- Job: close a CF63 port and carry a high-voltage terminal, gas-tight, on its axis.
- Port, ISO 3669: 114 mm across, 17.5 thick; eight 8.4 holes on 92.2 for M8 bolts; gasket 82.35 x 63.7 x 2; knife edge on 77.2, 0.65 below the front face. Helium must reach the gasket from outside.
- Terminal, depths from the front face: a sleeve with a rim 17.45 across, from 1.2 to 2.2 deep, then 16.3 across down to 9.2. Its heat-sensitive joint lies from 6.5 to 9.2 deep and must stand free.
- A cable plug's nut, 15 across, comes in from the rear to 14.2 deep. It carries 1000 V: keep 3 mm of air around it.
- Loads: 450 N on the rim toward the air side.
- Ultra-high vacuum, 100 bakes at 450 °C.
- 200 a year.

The port fixes the outside, so my choices lie in the middle. I turn it from stainless 304, which suits the vacuum and the bake. Knife edge, gasket recess and weld seat are cut in one chucking, so they share an axis.

The seat is 17.5 across and ends on a ledge 2.2 deep, around a 16.7 bore. The ledge takes the 450 N directly. The bore leaves 0.2 round the sleeve, open to the rear.

From behind, a counterbore 24 across and 13 deep stops 4.5 below the front face. That clears the sensitive joint by 2 and leaves (24 - 15)/2 = 4.5 of air round the nut. The 2.3 of steel under the ledge sees 450/(π x 17.5 x 2.3) = 3.6 MPa in shear.

Two radial grooves, 1 wide and 0.5 deep, run midway between bolt holes and lead helium to the gasket. They stay above the knife edge. A shallow groove runs round the rim.

The model, in CadQuery:

```python
"""Flange. z = 0 is the front face."""

from math import radians, tan
import cadquery as cq

BREAK = 0.1  # broken edges
CORNER_R = 0.3  # inside corners of bored metal
SEAT_R = 0.1  # inside corners of the seats for gasket and sleeve
FLANGE_D, FLANGE_T, FLANGE_EDGE = 114, 17.5, 0.3
BOLTS, BOLT_CIRCLE, BOLT_HOLE = 8, 92.2, 8.4
RECESS_D, FLOOR_DEPTH = 82.5, 1.2
KNIFE_D, KNIFE_DEPTH = 77.2, 0.65
KNIFE_OUT, KNIFE_IN = 20, 60  # flanks, in degrees to the face
WALL_DEPTH = 1.35  # the outer flank ends in a flat foot, clear of the gasket
FOOT_D = KNIFE_D + 2 * (WALL_DEPTH - KNIFE_DEPTH) / tan(radians(KNIFE_OUT))
FLOOR_D = KNIFE_D - 2 * (FLOOR_DEPTH - KNIFE_DEPTH) / tan(radians(KNIFE_IN))
LEAK_W, LEAK_DEPTH, LEAK_ANGLE = 1, 0.5, 180 / BOLTS
RIM_GROOVE_W, RIM_GROOVE_DEPTH = 1, 0.5
LEDGE_D = 16.7  # the sleeve's rim sits on this ledge, far from the braze
PLUG_ROOM_D, PLUG_ROOM_DEPTH = 24, 13  # keeps the plug's nut and the sleeve's brazed end off the flange
SEAT_D = 17.5
RIM_T = 1  # the weld fuses its whole height


def rims(body, *places):
    """The circular edges at the given (diameter, z)."""
    return body.edges("%CIRCLE").filter(
        lambda e: any(abs(2 * e.radius() - d) + abs(e.Center().z - z) < 0.001 for d, z in places)
    )


ledge, room = -FLOOR_DEPTH - RIM_T, PLUG_ROOM_DEPTH - FLANGE_T

# gasket recess and knife edge
recess = (
    cq.Workplane("XZ")
    .polyline([(0, 0), (0, -FLOOR_DEPTH), (FLOOR_D / 2, -FLOOR_DEPTH), (KNIFE_D / 2, -KNIFE_DEPTH),
               (FOOT_D / 2, -WALL_DEPTH), (RECESS_D / 2, -WALL_DEPTH), (RECESS_D / 2, 0)])
    .close()
    .revolve(360, (0, 0, 0), (0, 1, 0))
)
# groove round the rim
rim_groove = (
    cq.Workplane("XZ")
    .moveTo(FLANGE_D / 2, -FLANGE_T / 2)
    .rect(2 * RIM_GROOVE_DEPTH, RIM_GROOVE_W)
    .revolve(360, (0, 0, 0), (0, 1, 0))
)
plug_room = cq.Workplane("XY", origin=(0, 0, room)).circle(PLUG_ROOM_D / 2).extrude(-PLUG_ROOM_DEPTH)

flange = (
    cq.Workplane("XY")
    .circle(FLANGE_D / 2)
    .extrude(-FLANGE_T)
    .cut(recess)
    .cut(rim_groove)
    .pushPoints([(0, 0)])
    .cboreHole(LEDGE_D, SEAT_D, -ledge)
    .cut(plug_room)
    .polarArray(BOLT_CIRCLE / 2, 0, 360, BOLTS)
    .hole(BOLT_HOLE)
)
flange = rims(flange, (RECESS_D, -WALL_DEPTH), (SEAT_D, ledge)).fillet(SEAT_R)
flange = rims(flange, (FLOOR_D, -FLOOR_DEPTH), (PLUG_ROOM_D, room)).fillet(CORNER_R)
flange = rims(
    flange, (FLANGE_D, 0), (FLANGE_D, -FLANGE_T), (PLUG_ROOM_D, -FLANGE_T), (LEDGE_D, room)
).chamfer(FLANGE_EDGE)
flange = rims(flange, (RECESS_D, 0), (BOLT_HOLE, 0), (BOLT_HOLE, -FLANGE_T)).chamfer(BREAK)

# two leak-test grooves
leak_grooves = (
    cq.Workplane("XY")
    .rect(FLANGE_D, LEAK_W)
    .extrude(-LEAK_DEPTH)
    .rotate((0, 0, 0), (0, 0, 1), LEAK_ANGLE)
)

result = flange.cut(leak_grooves)
```
